- In an adjustable pipette, a hollow screw sets the volume and the plunger's rod runs through it. This part sits in the screw's foot. It lets the rod slide but makes rod and screw turn together, and it ends the screw's upward travel.
- Heights are from the screw's foot, on its axis.
- Screw: 8 mm outside, tapped M5 x 0.5 from 0 to 6 mm. It is fitted from above, this part afterwards from below.
- Rod: 2.3 mm square where it passes, sliding 21 mm, one million strokes.
- End stop: a fixed plastic face round the screw, 8 to 10.4 mm across. It must be met when the screw's foot is level with it. From this face down, four fixed ribs stand round this part's path, 9.4 mm across between their inner ends.
- Below: a 9.2 mm piston head rises to within 1.3 mm of the foot.
- Load: 0.3 N·m on the dial, which gives about 300 N of thrust at the stop.
- Indoors, dry. 50,000 a year.

One small piece has to be a square guide, a plug and an end stop. I turn it from free-cutting C360 brass, which takes the fine thread cleanly and runs well on a steel rod. The bar is the flange's own size, 9 mm, and the square is broached afterwards.

The flange overlaps the plastic stop by 0.5 mm all round: 300 / 13.4 mm² = 22 MPa. It is 1 mm thick because the piston head comes within 1.3 mm of the screw, which leaves 0.3 mm.

The hole is 2.5 mm square, 0.1 mm clear of the rod on each side, and 6 mm long. A key in the same hole screws the bush home. The button's torque passes through this thread, so removable threadlocker holds it.

The thread has about 3.1 mm of engagement: 300 / (π × 5 × 3.1 / 2) = 12 MPa. A 4.3 mm relief under the flange lets it screw up flat and still leaves 0.38 mm of brass at the square's corners.

The model, in FreeCAD:

```python
"""Guide bush. Its square hole lets the button turn the screw, and takes the key that screws it in and out; its flange ends the screw's travel."""

import FreeCAD as App
import Part
from FreeCAD import Vector

BUSH_D = 5
BUSH_L = 5
BUSH_FLANGE_D = 9
BUSH_FLANGE_T = 1
RELIEF_D = 4.3
RELIEF_L = 1.5
SQUARE_HOLE = 2.5

r, flange, relief = BUSH_D / 2, BUSH_FLANGE_D / 2, RELIEF_D / 2
bush = Part.makeCylinder(flange, BUSH_FLANGE_T, Vector(0, 0, -BUSH_FLANGE_T)).multiFuse([
    Part.makeCylinder(relief, RELIEF_L),
    Part.makeCylinder(r, BUSH_L - 0.35 - RELIEF_L, Vector(0, 0, RELIEF_L)),
    Part.makeCone(r, r - 0.35, 0.35, Vector(0, 0, BUSH_L - 0.35)),
]).removeSplitter()
bush = bush.cut(Part.makeBox(SQUARE_HOLE, SQUARE_HOLE, 3 * BUSH_L,
                             Vector(-SQUARE_HOLE / 2, -SQUARE_HOLE / 2, -BUSH_L)))

result = bush
Part.show(result)
```
